The back of a robot's elbow housing is open, and a 40 mm square motor, centred 61 mm below the forearm's roll axis, sticks out of it by 17 mm, with a loom looping up to 15 mm out above it. The opening's flat rim is round on top, 40.5 mm in radius about the roll axis, and runs down to a chin 78 mm wide that ends 88 mm below; M3 threads lie 32 mm above the axis, and 64 mm below it at 27 mm to each side. With the arm folded right forward and the elbow fully open, the upper part of this back swings close past the robot's base. Make it removable; 1,500 a year.

The motor needs depth low down, while the base needs room high up. So the cover is a dome whose upper end leans: on the way out, the top circle moves 34 mm toward the chin. This gives a sloping back above and full depth over the motor.

The depth is 24 mm with a 2 mm wall. That leaves 22 mm inside, 5 mm behind the motor's end.

I mould it in PC-ABS, as a leaning double-curved shell would be dear to make any other way at this number. The dome's flanks have at least 3° of draft from the rim, and the screw wells 0.75° a side, so it leaves a plain two-part mould. Three wells carry the M3 heads down to 2.5 mm floors on the housing's rim, one at the top and two at the chin.

The model, in CadQuery:

```python
"""Elbow cover. It lies on its rim at z = 0, with Z pointing out of the housing's back. The origin is on the forearm's roll axis, and Y points up, away from the chin."""

import math
import cadquery as cq

CLEARANCE = {3: 3.4, 4: 4.5, 5: 5.5}
DRAFT = 1.5
SLOPE = math.tan(math.radians(DRAFT))
COVER_DRAFT = 3
WELL, WELL_WALL, WELL_FLOOR = 6.6, 1.6, 2.5
ELBOW_COVER_SCREWS = [(0, 32), (27, -64), (-27, -64)]
ELBOW_COVER_DEPTH, ELBOW_COVER_LEAN = 24, [(0, -34), (0, 0), (0, 0), (0, 0)]
SMALL_COVER_WALL = 2


def outline(circles, inset, height):
    """The wire of arcs and tangents that run anticlockwise round the circles."""
    normals = [math.atan2(b[1] - a[1], b[0] - a[0]) - math.acos((a[2] - b[2]) / math.dist(a[:2], b[:2])) for a, b in zip(circles, circles[1:] + circles[:1])]

    def on(circle, angle):
        x, y, radius = circle
        return cq.Vector(x + (radius - inset) * math.cos(angle), y + (radius - inset) * math.sin(angle), height)

    edges = []
    for k, circle in enumerate(circles):
        start, end = normals[k - 1], normals[k]
        sweep = (end - start) % math.tau
        edges.append(cq.Edge.makeThreePointArc(on(circle, start), on(circle, start + sweep / 2), on(circle, end)))
        edges.append(cq.Edge.makeLine(on(circle, end), on(circles[(k + 1) % len(circles)], end)))
    return cq.Wire.assembleEdges(edges)


def boss(x, y, z, diameter, length):
    """A round boss that widens upwards by half the draft."""
    return cq.Solid.makeCone(diameter / 2, diameter / 2 + SLOPE / 2 * length, length, cq.Vector(x, y, z), cq.Vector(0, 0, 1))


def dome(circles, depth, rounding, wall, lean):
    """A cover's skin on z = 0, or with a wall the room under it: drafted flanks that roll over into a flat top. lean: how far each circle moves on its way up."""
    wires = []
    for degrees in (0, 14, 30, 46, 62, 76, 88):
        turn = math.radians(degrees)
        height = (depth - wall) * (math.sin(turn) / math.sin(math.radians(88))) ** 0.8
        inset = wall + (rounding - wall) * (1 - math.cos(turn) ** 0.8) + height * math.tan(math.radians(COVER_DRAFT))
        share = (height / (depth - wall)) ** 2
        moved = [(x + dx * share, y + dy * share, r) for (x, y, r), (dx, dy) in zip(circles, lean)]
        wires.append(outline(moved, inset, height))
    return cq.Workplane(obj=cq.Solid.makeLoft(wires))


def elbow_section(top, y, z, radius):
    return [(0, 0, top), (-y, z, radius), (0, z - 2 * SLOPE * y, radius), (y, z, radius)]


ELBOW_CAP = elbow_section(40.5, 16, -64, 23)

skin = dome(ELBOW_CAP, ELBOW_COVER_DEPTH, 12, 0, ELBOW_COVER_LEAN)
room = dome(ELBOW_CAP, ELBOW_COVER_DEPTH, 12, SMALL_COVER_WALL, ELBOW_COVER_LEAN)
for x, y in ELBOW_COVER_SCREWS:
    skin = skin.cut(boss(x, y, WELL_FLOOR, WELL, ELBOW_COVER_DEPTH))
    room = room.cut(boss(x, y, 0, WELL + 2 * WELL_WALL, ELBOW_COVER_DEPTH))

screw_holes = cq.Workplane("XY").pushPoints(ELBOW_COVER_SCREWS).circle(CLEARANCE[3] / 2).extrude(WELL_FLOOR)

result = skin.cut(screw_holes).cut(room)
```
